Design the holder for a 20 mm glass beam splitter cube, the first optic that the laser meets on our bench.

The cube's centre is over x = y = 0, 75 mm above the deck, with its sides along x and y. A 2 mm beam comes in along +x. Half of it goes straight on, and half leaves along +y. Stray light should go nowhere else at beam height.

The deck has M6 threads at (−25, 0) and (25, 0), and M6 × 40 screws are stocked. The cube is held down from above by a separate arm on two pillars, 7 mm across. They stand 24 and 36 mm from the cube's axis, on a line at 150 degrees from x, on a face 88 mm above the deck, and M3 screws come down through them 9 mm into your part. The cube must lift out upward once the arm is off. Two a year.

The cube has to stay square to the beam for months, so it stands in a solid block of 6061 rather than on a post. The block is 85 × 50 × 88 mm and is longer towards −x.

A pocket 32 mm square, milled from the top, leaves 6 mm free on each side of the cube. In its floor is a nest 20.05 mm square and 2 mm deep, whose corners are drilled free, to the same depth, so that the cube's upright edges touch no wall; its lower corners stand on the floor. The cube stands 65 mm above the deck, which puts its centre at 75 mm.

Ports of 14 mm run right through along x, and from the pocket out along +y. The fourth side stays closed.

The two M6 screws sit in 11 mm counterbores, on seats 33 mm up, which leaves 7 mm of a 40 mm screw for the deck. Their heads end at 39 mm, well below the beam. The M3 threads are 11 mm deep.

The model, in CadQuery:

```python
"""Pickoff block."""

import math
import cadquery as cq

COARSE = {3: 0.5, 4: 0.7, 5: 0.8, 6: 1, 8: 1.25, 10: 1.5, 12: 1.75}  # ISO 261 pitches
CLEAR = {3: 3.4, 4: 4.5, 5: 5.5, 6: 6.6, 8: 9, 10: 11}  # ISO 273 clearance holes
HEAD_ROOM = {3: 6.5, 4: 8, 5: 10, 6: 11, 10: 18}  # counterbores for ISO 4762 heads
LEAD_IN = 0.5
SLIP = 0.05  # play across a sliding seat


def polar(radius, angle):
    return radius * math.cos(math.radians(angle)), radius * math.sin(math.radians(angle))


GRID = 25
BEAM = 75  # height of the light above the deck
CUBE = 20
NEST_W, NEST_DEPTH, NEST_RELIEF = CUBE + SLIP, 2, 6  # a cube stands in a nest that squares it within 0.2 degrees
SPLIT_X, SPLIT_Y, SPLIT_H, SPLIT_POCKET, SPLIT_PORT, SPLIT_FEET = (-50, 35), (-27, 23), 88, 32, 14, [(-GRID, 0), (GRID, 0)]
SHORT_SEAT = 33
ARM_PILLARS = (24, 36)
ARM_TURN = 150
NEST_Z = BEAM - CUBE / 2 + NEST_DEPTH


def tapped(body, d, places, top, depth):
    """Threads at their major diameter; a blind one is drilled three pitches deeper."""
    pitch = COARSE[d]
    return (
        body.copyWorkplane(cq.Workplane("XY", origin=(0, 0, top)))
        .pushPoints(places)
        .cboreHole(d - pitch, d, depth, depth + 3 * pitch)
    )


def counterbored(body, size, places, top, head):
    return (
        body.copyWorkplane(cq.Workplane("XY", origin=(0, 0, top)))
        .pushPoints(places)
        .cboreHole(CLEAR[size], HEAD_ROOM[size], head)
    )


def cube_nest(body, top):
    """A square seat with a lead-in, and its corners drilled free."""
    floor = cq.Workplane("XY", origin=(0, 0, top))
    seat = floor.rect(NEST_W, NEST_W).extrude(-NEST_DEPTH)
    lead_in = (
        floor.rect(NEST_W + 2 * LEAD_IN, NEST_W + 2 * LEAD_IN)
        .workplane(offset=-LEAD_IN)
        .rect(NEST_W, NEST_W)
        .loft(ruled=True)
    )
    relief = (
        floor.rect(NEST_W, NEST_W, forConstruction=True)
        .vertices()
        .circle(NEST_RELIEF / 2)
        .extrude(-NEST_DEPTH)
    )
    return body.cut(seat).cut(lead_in).cut(relief)


part = (
    cq.Workplane("XY")
    .box(SPLIT_X[1] - SPLIT_X[0], SPLIT_Y[1] - SPLIT_Y[0], SPLIT_H, centered=False)
    .translate((SPLIT_X[0], SPLIT_Y[0], 0))
)

pocket = (
    cq.Workplane("XY", origin=(0, 0, NEST_Z))
    .rect(SPLIT_POCKET, SPLIT_POCKET)
    .extrude(SPLIT_H)
    .edges("|Z")
    .fillet(4.5)
)
part = cube_nest(part.cut(pocket), NEST_Z)

through_port = (
    cq.Workplane("YZ", origin=(SPLIT_X[0], 0, BEAM))
    .circle(SPLIT_PORT / 2)
    .extrude(SPLIT_X[1] - SPLIT_X[0])
)
side_port = (
    cq.Workplane("XZ", origin=(0, SPLIT_Y[1], BEAM))
    .circle(SPLIT_PORT / 2)
    .extrude(SPLIT_Y[1])
)
part = part.cut(through_port).cut(side_port)

part = counterbored(part, 6, SPLIT_FEET, SPLIT_H, SPLIT_H - SHORT_SEAT)
part = tapped(part, 3, [polar(r, ARM_TURN) for r in ARM_PILLARS], SPLIT_H, 11)

result = part
```
